This is the fixed rail on which an aluminium 6061 carriage floats, with films of 10 µm, at 15 to 25 °C. Datum: x from mid-travel, y from the centreline, z from the granite.

The carriage bears on top at z 44, from y ±18.5 to ±40.5. It also bears on two undercut flanks at 60° to the horizontal, which reach y ±40.5 at z 41; those films span z 21 to 41. Expect 245 N on each flank and 357 N on top.

The rail stands on a base at z 12 with M5 threads at x ±30, ±90, y ±12. End plates stand at x ±126.5.

It must house a magnet track 200 long, from y −9.5 to 17.5 and z 26 to 44, held by M2.5 screws at x 0, ±40, ±80, y 15. A coil bracket moves beside the track, at y −17.5 to −10.5, above z 30. A shipping bracket needs an M4 thread at x −121.5, y 0. Make 300 a year.

I use 6061-T6 like the carriage, because a steel rail 81 mm wide would change the fit by 4.7 µm over 5 K. It is milled, stress relieved, ground, hard anodised and lapped on its four bearing faces. As a piece separate from the base, it leaves the flanks open to the grinding wheel.

The pocket is 233 × 36 mm with its floor at z 26. That leaves 0.5 mm beside both the track and the moving bracket, and end walls of 10 mm. Its corners have a 6 mm radius for the cutter. From the edge of the pocket floor to the flank there is still 12 mm of metal.

The M5 heads sink 5.5 mm into the floor, so the track lies flat over them. A relief 37 mm wide and 1.5 mm deep separates the top lands, so nothing else on top is lapped. The M4 thread sits in the end wall.

The model, in build123d:

```python
"""Guide."""

from math import radians, sin, tan
from build123d import *

PITCH = {2: 0.4, 2.5: 0.45, 3: 0.5, 4: 0.7, 5: 0.8}
CLEAR = {2: 2.4, 2.5: 2.9, 3: 3.4, 4: 4.5, 5: 5.5}
COUNTERBORE = {2.5: 5.5, 3: 6.5, 5: 10}
THREAD_DEPTH = {2: 6, 2.5: 6, 3: 8, 4: 8, 5: 6}
RUN_OUT = 2  # pitches drilled beyond a blind thread


def row(count, pitch, middle=0):
    return [middle + pitch * (i - (count - 1) / 2) for i in range(count)]


def grid(us, vs):
    return [(u, v) for u in us for v in vs]


def rect(u0, u1, v0, v1, r=0):
    """An outline is a list of corners (u, v, radius)."""
    (u0, u1), (v0, v1) = sorted((u0, u1)), sorted((v0, v1))
    return [(u0, v0, r), (u1, v0, r), (u1, v1, r), (u0, v1, r)]


def centred(length, width, u=0, v=0, r=0):
    return rect(u - length / 2, u + length / 2, v - width / 2, v + width / 2, r)


OPEN = 8  # how far the outline of an open cut runs past its piece
GUIDE_L = 253
BASE_T = 12
GUIDE_W, GUIDE_TOP = 81, 44
GUIDE_LAND, FLANK = 3, 60  # upright edge and angle of the dovetail
POCKET_L, POCKET_W, POCKET_R, POCKET_Z = 233, 36, 6, 26
RELIEF_W, RELIEF = 37, 1.5
GUIDE_SCREWS, GUIDE_SEAT = grid(row(4, 60), row(2, 24)), POCKET_Z - 5.5
RESTRAINT_HOLE, RESTRAINT_Z = (5 - GUIDE_L / 2, 0), GUIDE_TOP - RELIEF  # M4 for the shipping restraint
TRACK_BACK = 17.5
YOKE_BACK = 5
SPINE_Y = TRACK_BACK - YOKE_BACK / 2
TRACK_SCREWS = grid(row(5, 40), [SPINE_Y])
GUIDE_RELIEF = centred(GUIDE_L + 2 * OPEN, RELIEF_W)
POCKET_PLAN = centred(POCKET_L, POCKET_W, r=POCKET_R)


def flank_y(z, off=0):
    """Half the dovetail's width at height z, on a plane that stands `off` its flank."""
    return GUIDE_W / 2 - (GUIDE_TOP - GUIDE_LAND - z) / tan(radians(FLANK)) + off / sin(radians(FLANK))


FACING = {"+Z": (0, 0, 0), "-Z": (180, 0, 0), "+X": (0, 90, 0), "-X": (0, -90, 0), "-Y": (90, 0, 0)}
DOWN = (Align.CENTER, Align.CENTER, Align.MAX)


def point(axis, level, u, v):
    return {"X": (level, u, v), "Y": (u, level, v), "Z": (u, v, level)}[axis[-1]]


def on(face, level, places):
    """Places on a face, with z pointing out of it."""
    return [Location(point(face, level, u, v), FACING[face]) for u, v in places]


def pad(outline, axis, start, end, mode=Mode.ADD):
    """Sketches an outline and extrudes it between two levels."""
    plane = {"X": Plane.YZ.offset(start), "Y": Plane.XZ.offset(-start), "Z": Plane.XY.offset(start)}[axis]
    with BuildSketch(plane, mode=Mode.PRIVATE) as sketch:
        Polygon(*[corner[:2] for corner in outline], align=None)
        for u, v, r in outline:
            if r:
                fillet(sketch.vertices().sort_by_distance((u, v, 0))[0], r)
    extrude(sketch.sketch, end - start, dir=point(axis, 1, 0, 0), mode=mode)


def cut(outline, axis, start, end):
    pad(outline, axis, start, end, Mode.SUBTRACT)


def drill(places, d, depth):
    with Locations(*places):
        Cylinder(d / 2, depth, align=DOWN, mode=Mode.SUBTRACT)


def tap(places, d, depth=None):
    depth = depth or THREAD_DEPTH[d]
    drill(places, d, depth)
    drill(places, d - PITCH[d], depth + RUN_OUT * PITCH[d])


def counterbore(places, d, sink, depth):
    drill(places, COUNTERBORE[d], sink)
    drill(places, CLEAR[d], depth)


edge = [(flank_y(BASE_T), BASE_T, 0), (GUIDE_W / 2, GUIDE_TOP - GUIDE_LAND, 0), (GUIDE_W / 2, GUIDE_TOP, 0)]
with BuildPart() as guide:
    pad(edge + [(-y, z, r) for y, z, r in reversed(edge)], "X", *row(2, GUIDE_L))
    cut(GUIDE_RELIEF, "Z", GUIDE_TOP - RELIEF, GUIDE_TOP)
    cut(POCKET_PLAN, "Z", POCKET_Z, GUIDE_TOP)
    counterbore(on("+Z", POCKET_Z, GUIDE_SCREWS), 5, POCKET_Z - GUIDE_SEAT, POCKET_Z - BASE_T)
    tap(on("+Z", POCKET_Z, TRACK_SCREWS), 2.5)
    tap(on("+Z", RESTRAINT_Z, [RESTRAINT_HOLE]), 4)

result = guide.part
```
